We need the lower cover of a micro servo, which closes the case under its circuit board. Heights from the base, x and y from the case's middle.

- The shell above starts at z 5.9, 24 × 11.6 mm, corners R1.2. Its inner edge has grooves 0.58 deep: x ±4.72 to ±5.28, 17.16 long, and y −10.92 to −11.48, 5.06 long.
- Board underside at z 2.3, 18.1 × 9.2 mm, with a tongue 5.7 mm wide and 1.75 mm long in the middle of each end. Posts (2.1 × 1.2 mm) bear on its top at x ±3.55, y 0.1; it must not rattle or lift there.
- Leads hang to z 1.6, and pegs at x ±3.2, y 0.1 to z 1.3.
- Four 1.2 × 20 mm screws at x ±4.35, y ±10.55, heads 2.2 × 0.7, tips between z 20 and 21. Nothing may stand below the base.
- Lead collar, soft, 7.3 × 4.2 mm, centre z 4.95, seated from y 11.4, with a 6 mm wide socket behind it.
- Dust and grass outside; 200,000 a year.

The cover is a drafted tray moulded in PA6-GF30, open at the seam. Its 0.8 mm floor leaves 0.5 mm under the pegs and 0.8 mm under the leads.

Each corner has a notch 2.75 mm square and 0.8 mm high. The 0.7 mm screw heads lie inside it, and the tips come out at z 20.8.

To hold the board, two small cones stand right under the posts. They are 0.45 mm high and stand 0.2 mm too high, so that their points crush. The 0.8 mm board varies by about 0.08 mm and each of the two mouldings by about 0.05 mm, 0.18 mm in all, so points only 0.04 mm too high could leave the board 0.14 mm loose. With 0.2 mm they always crush, by 0.02 to 0.38 mm, and the blocks under the cones still stay clear of the board. Ledges at the corners stop 0.2 mm short of the board, to back it if it bends. A gap of 0.1 mm would be less than the 0.18 mm of scatter: the ledges could press up to 0.08 mm into the board's corners, bend it and fight the cones.

Lips 0.4 mm wide and 0.5 mm high enter the grooves on three sides and break the straight path for dust. The fourth side has the lead's opening. It is cut 4.1 mm high across both shells, so the 4.2 mm collar is squeezed when the lead is plugged in, and each shell's share opens toward the seam without a slide.

The model, in FreeCAD:

```python
"""Bottom cover."""

import math
import FreeCAD as App
import Part
from FreeCAD import Vector

LENGTH = 24
WIDTH = 11.6
CORNER_R = 1.2
EDGE_R = 0.2
DRAFT = 0.6
LOW_SEAM = 5.9
COLUMN, NOTCH_H = 2.75, 0.8  # each corner holds a screw, whose head lies in a notch of the base
WALL = 1
FLOOR_T = 0.8
GEAR_DECK = 16.5
DECK_T = 1.1
LEAD_IN, EDGE_BREAK = 0.3, 0.15  # corner radius of the blocks under the cones, and chamfer of the lips
LIP_W = 0.4
LIP_H = 0.5
LIP_L = 17
SCREW_HOLE = 1.3
SCREW_INSET = 1.45
MOTOR_L = 12
MOTOR_GAP = 0.3  # between the motor's cap and the board, for the scatter of the motor's length
DECK_UNDER = GEAR_DECK - DECK_T
BOARD_TOP = DECK_UNDER - MOTOR_L - MOTOR_GAP
BOARD_T = 0.8
BOARD_Z = BOARD_TOP - BOARD_T
LEDGE, LEDGE_GAP = 0.7, 0.2  # ledges of the cover back the board's corners, clear of them by more than the scatter of 0.18
POST_Y = 0.1
PIP_X, PIP_H, PIP_BITE = 4.3, 0.45, 0.2  # crush pips of the cover press it against the posts; their bite outdoes the same scatter
SOCKET_W = 6
SOCKET_H = 3.7
SOCKET_PLAY = 0.1
SEAT_Y, SEAT_TIGHT = 11.4, 0.1  # the lead's collar is squeezed into a seat in the end wall, outside the screws
COLLAR_W = 7.3
COLLAR_H = 4.2
COLLAR_T = 1.9
LEAN = math.tan(math.radians(DRAFT))
QUADRANTS = [(1, 1), (-1, 1), (-1, -1), (1, -1)]


def outline(corners, z):
    """A closed wire round right-angled corners, each given as x, y and radius."""
    points = [Vector(x, y, z) for x, y, r in corners]
    arcs = []
    for i, p in enumerate(points):
        r = corners[i][2]
        back = (points[i - 1] - p).normalize() * r
        ahead = (points[(i + 1) % len(points)] - p).normalize() * r
        middle = p + (back + ahead) * (1 - math.sqrt(0.5))
        arcs.append((p + back, middle, p + ahead))
    edges = []
    for i, (start, middle, end) in enumerate(arcs):
        edges.append(Part.Arc(start, middle, end).toShape())
        edges.append(Part.LineSegment(end, arcs[(i + 1) % len(arcs)][0]).toShape())
    return Part.Wire(edges)


def rounded_rectangle(width, length, corner, z, x=0, y=0):
    return outline([(x + i * width / 2, y + j * length / 2, corner) for i, j in QUADRANTS], z)


def rounded_block(width, length, corner, x, y, z, height):
    return Part.Face(rounded_rectangle(width, length, corner, z, x, y)).extrude(Vector(0, 0, height))


def centred_box(width, length, height, x, y, z):
    return Part.makeBox(width, length, height, Vector(x - width / 2, y - length / 2, z))


def edges_at(shape, z):
    return [e for e in shape.Edges if abs(e.CenterOfMass.z - z) < 0.01]


def drafted(plan, start, end):
    """A plan drawn from one height to another, narrowing by the draft."""
    return Part.makeLoft([plan(start, 0), plan(end, abs(end - start) * LEAN)], True, True)


def case_plan(z, inset):
    return rounded_rectangle(WIDTH - 2 * inset, LENGTH - 2 * inset, CORNER_R - inset, z)


def room_plan(z, inset):
    """The room inside each shell: the walls' inner line, round the four screw columns."""
    x, y = WIDTH / 2 - WALL - inset, LENGTH / 2 - WALL - inset
    u, v = WIDTH / 2 - COLUMN - inset, LENGTH / 2 - COLUMN - inset
    outer, inner = 0.4 - inset, 1 + inset
    return outline([
        (x, -v, outer), (x, v, outer), (u, v, inner),
        (u, y, outer), (-u, y, outer), (-u, v, inner),
        (-x, v, outer), (-x, -v, outer), (-u, -v, inner),
        (-u, -y, outer), (u, -y, outer), (u, -v, inner),
    ], z)


def room(mouth, floor):
    """A shell's hollow, from its open end to its rounded floor"""
    hollow = drafted(room_plan, mouth, floor)
    return hollow.makeFillet(WALL / 4, edges_at(hollow, floor))


def lips():
    """The lips of the bottom cover, on the inner half of three walls."""
    x = (WIDTH - 2 * WALL + LIP_W) / 2
    return [
        centred_box(LIP_W, LIP_L, LIP_H, -x, 0, LOW_SEAM),
        centred_box(LIP_W, LIP_L, LIP_H, x, 0, LOW_SEAM),
        centred_box(WIDTH - 2 * COLUMN - 1.2, LIP_W, LIP_H, 0, WALL - LENGTH / 2 - LIP_W / 2, LOW_SEAM),
    ]


def collar_seat():
    """The socket's window and the seat of the lead's collar, shared by the middle case and the bottom cover"""
    height = COLLAR_H - SEAT_TIGHT
    z = BOARD_TOP + SOCKET_H / 2 - height / 2
    seat = centred_box(COLLAR_W, COLLAR_T, height, 0, SEAT_Y + COLLAR_T / 2, z)
    window = centred_box(SOCKET_W + 2 * SOCKET_PLAY, COLUMN, height, 0, SEAT_Y - COLUMN / 2, z)
    return seat.fuse(window).removeSplitter()


def bottom_skin():
    skin = drafted(case_plan, LOW_SEAM, NOTCH_H)
    skin = skin.makeFillet(EDGE_R, edges_at(skin, NOTCH_H))
    base = drafted(case_plan, LOW_SEAM, 0)
    base = base.makeFillet(2 * EDGE_R, edges_at(base, 0))
    for i, j in QUADRANTS:
        base = base.cut(rounded_block(2 * COLUMN, 2 * COLUMN, COLUMN / 2, i * WIDTH / 2, j * LENGTH / 2, 0, LOW_SEAM))
    return skin.fuse(base).removeSplitter()


pip_z = BOARD_Z + PIP_BITE - PIP_H
cover = bottom_skin().cut(room(LOW_SEAM, FLOOR_T))

blocks = []
ledge_size = COLUMN + LEDGE - 0.3
ledge_x = (WIDTH - COLUMN - LEDGE - 0.3) / 2
ledge_y = (LENGTH - COLUMN - LEDGE - 0.3) / 2
for i, j in QUADRANTS:
    blocks.append(rounded_block(ledge_size, ledge_size, CORNER_R, i * ledge_x, j * ledge_y,
                                FLOOR_T, BOARD_Z - LEDGE_GAP - FLOOR_T))
for side in (-1, 1):
    blocks.append(rounded_block(2 * LEDGE, WALL, LEAD_IN, side * (PIP_X + LEDGE / 2), POST_Y,
                                FLOOR_T, pip_z - FLOOR_T))
cover = cover.multiFuse(blocks).removeSplitter()

pips = [Part.makeCone(0.3, 0.15, PIP_H, Vector(side * PIP_X, POST_Y, pip_z)) for side in (-1, 1)]
cover = cover.multiFuse(pips + lips()).removeSplitter()
cover = cover.makeChamfer(EDGE_BREAK, edges_at(cover, LOW_SEAM + LIP_H))

hole_l = LOW_SEAM - NOTCH_H
for i, j in QUADRANTS:
    place = Vector(i * (WIDTH / 2 - SCREW_INSET), j * (LENGTH / 2 - SCREW_INSET), NOTCH_H)
    cover = cover.cut(Part.makeCone(SCREW_HOLE / 2, SCREW_HOLE / 2 + hole_l * LEAN, hole_l, place))
cover = cover.cut(collar_seat())

result = cover.removeSplitter()
Part.show(result)
```
